This is the body of a small servo motor, between two end shields 79.5 mm apart. Sizes run from its front end and the shaft axis.
- End shields: spigots 76.35 mm across, 5 mm long, with O-rings. They carry the bearings and must be in line.
- Stator stack: 74 ±0.045 mm across, 25 mm long, front face at 29 mm. It enters from the rear behind end turns 72 mm across. A notch underneath, 3.5 mm wide, has its floor 35.7 mm from the axis.
- Front screws: M4 at (±24, ±38.7), reaching 13 mm in; only 3 mm of shield lies under their heads.
- Rear screws: M4 at (±36.5, ±23), 10 mm in; M3 at (±23.5, ±38), 8.3 mm in.
- Machine bolts at (±34.8, ±34.8), heads 8.5 mm, pass outside.
- Peak torque 1.9 N m; metal to 85 °C.
- 5,000 a year.

Bolts outside and screws inside ask for a square with recessed corners. The outside is the same all along, so I extrude it in 6063-T6. It is 86 mm across the flats, and the recess walls leave the bolt heads about 1.5 mm.

The 76.4 mm end seats and the 73.91 mm stator seat are bored in one chucking, for alignment. A 72.6 mm shoulder stops the stack and still lets the end turns through. The tool has to reach past it to cut the larger seat beyond.

The stack is held by 0.09 mm of shrink. Tolerances can leave 0.03 mm, and a 60 K rise takes 0.05 mm, so an M3 set screw enters the notch through a tapped hole at mid-stack. At peak torque it carries 1.9/0.0357 = 53 N.

The front M4 holes are drilled clear for their first 4 mm. Each screw then stretches over 7 mm instead of 3 and still has 9 mm of thread.

The part in build123d (millimetres):

```python
"""Housing."""

import math
from build123d import *

FLANGE_T = 8
BODY_HALF, TOP_HALF, SIDE_HALF = 43, 28.5, 29  # half the size across the flats, and half the width of the top and side lobes
LOBE_R, RECESS_R = 4, 5
HOUSING_L = 79.5
CAST_FILLET = 1.2
SPIGOT_SEAT_D = 76.4
SPIGOT_L = 5
FRONT_SCREW_X = 24
FRONT_SCREW_Y = 38.7
PLATE_SCREW_X = 23.5
PLATE_SCREW_Y = 38
COVER_SCREW_X = 36.5
COVER_SCREW_Y = 23
M4_CLEAR = 4.5
M4_CORE = 3.3
M3_CORE = 2.5
TAP_DEPTH, DRILL_DEPTH = 12.5, 15.5
FRONT_RELIEF = 4
STATOR_SEAT_D = 73.91
STACK_AT, STACK_L = 37, 25
HOUSING_BORE, SHOULDER_D, SHOULDER_L = 75.6, 72.6, 2
STACK_MIDDLE = STACK_AT + STACK_L / 2
ON_BASE = (Align.CENTER, Align.CENTER, Align.MIN)


def slope(angle):
    return math.tan(math.radians(angle))


def corners(x, y):
    return [(x, y), (-x, y), (-x, -y), (x, -y)]


def half_section(points, rounded=(), radius=CAST_FILLET):
    """A section to revolve, from (r, z) points; those whose numbers are in rounded get the radius."""
    with BuildSketch(Plane.XZ) as section:
        Polygon(*points, align=None)
        if rounded:
            fillet([section.vertices().sort_by_distance((*points[k], 0))[0] for k in rounded], radius)
    return section.sketch


def cross_points(side, top, bottom, lobe_x, lobe_y):
    """The corners of the body's section: a square with its four corners recessed."""
    right = [(lobe_x, -bottom), (lobe_x, -lobe_y), (side, -lobe_y), (side, lobe_y), (lobe_x, lobe_y), (lobe_x, top)]
    return right + [(-x, y) for x, y in reversed(right)]


BODY_POINTS = cross_points(BODY_HALF, BODY_HALF, BODY_HALF, TOP_HALF, SIDE_HALF)
RECESS_CORNERS = (1, 4, 7, 10)


def cross_section(points, lobe_r=LOBE_R, recess_r=RECESS_R):
    with BuildSketch() as section:
        Polygon(*points, align=None)
        for k, point in enumerate(points):
            fillet(section.vertices().sort_by_distance((*point, 0))[0], recess_r if k in RECESS_CORNERS else lobe_r)
    return section.sketch


def tapped_hole(d, core_d):
    """The section of a blind hole, tapped from z = 0 upward."""
    point = DRILL_DEPTH + core_d / 2 * slope(20)
    return half_section([(0, 0), (d / 2, 0), (d / 2, TAP_DEPTH), (core_d / 2, TAP_DEPTH), (core_d / 2, DRILL_DEPTH), (0, point)])


def housing_bore(at_front):
    """The bore from one end to the stator's shoulder, as (r, z)."""
    seat, clear, shoulder, step = SPIGOT_SEAT_D / 2, HOUSING_BORE / 2, STACK_AT - FLANGE_T, SPIGOT_L + 1
    end = [(seat + 0.4, 0), (seat, 1), (seat, step), (clear, step + 1)]
    if at_front:
        return [*end, (clear, shoulder - SHOULDER_L - 1.5), (SHOULDER_D / 2, shoulder - SHOULDER_L), (SHOULDER_D / 2, shoulder)]
    seat_end = shoulder + STACK_L + 1
    return [*[(r, HOUSING_L - z) for r, z in end], (clear, seat_end + 2), (STATOR_SEAT_D / 2, seat_end), (STATOR_SEAT_D / 2, shoulder)]


m4, m3 = revolve(tapped_hole(4, M4_CORE), Axis.Z), revolve(tapped_hole(3, M3_CORE), Axis.Z)
relief = revolve(half_section([(0, 0), (M4_CLEAR / 2, 0), (M4_CLEAR / 2, FRONT_RELIEF), (0, FRONT_RELIEF + M4_CLEAR / 2 * slope(20))]), Axis.Z)
with BuildPart() as housing:
    extrude(cross_section(BODY_POINTS), amount=HOUSING_L)
    revolve(half_section([(0, 0), *housing_bore(True), *reversed(housing_bore(False)), (0, HOUSING_L)]), Axis.Z, mode=Mode.SUBTRACT)
    # the front screws run free through flange and relief, so they have the length to stretch and keep their preload
    with Locations(*corners(FRONT_SCREW_X, FRONT_SCREW_Y)):
        add(relief, mode=Mode.SUBTRACT)
        with Locations((0, 0, FRONT_RELIEF)):
            add(m4, mode=Mode.SUBTRACT)
    with Locations(Pos(0, 0, HOUSING_L) * Rot(180, 0, 0)):
        with Locations(*corners(COVER_SCREW_X, COVER_SCREW_Y)):
            add(m4, mode=Mode.SUBTRACT)
        with Locations(*corners(PLATE_SCREW_X, PLATE_SCREW_Y)):
            add(m3, mode=Mode.SUBTRACT)
    # tapped hole in the underside for the screw that keys the stator
    with Locations(Plane((0, 0, STACK_MIDDLE - FLANGE_T), z_dir=(0, -1, 0))):
        Cylinder(3 / 2, BODY_HALF, align=ON_BASE, mode=Mode.SUBTRACT)

result = housing.part
```
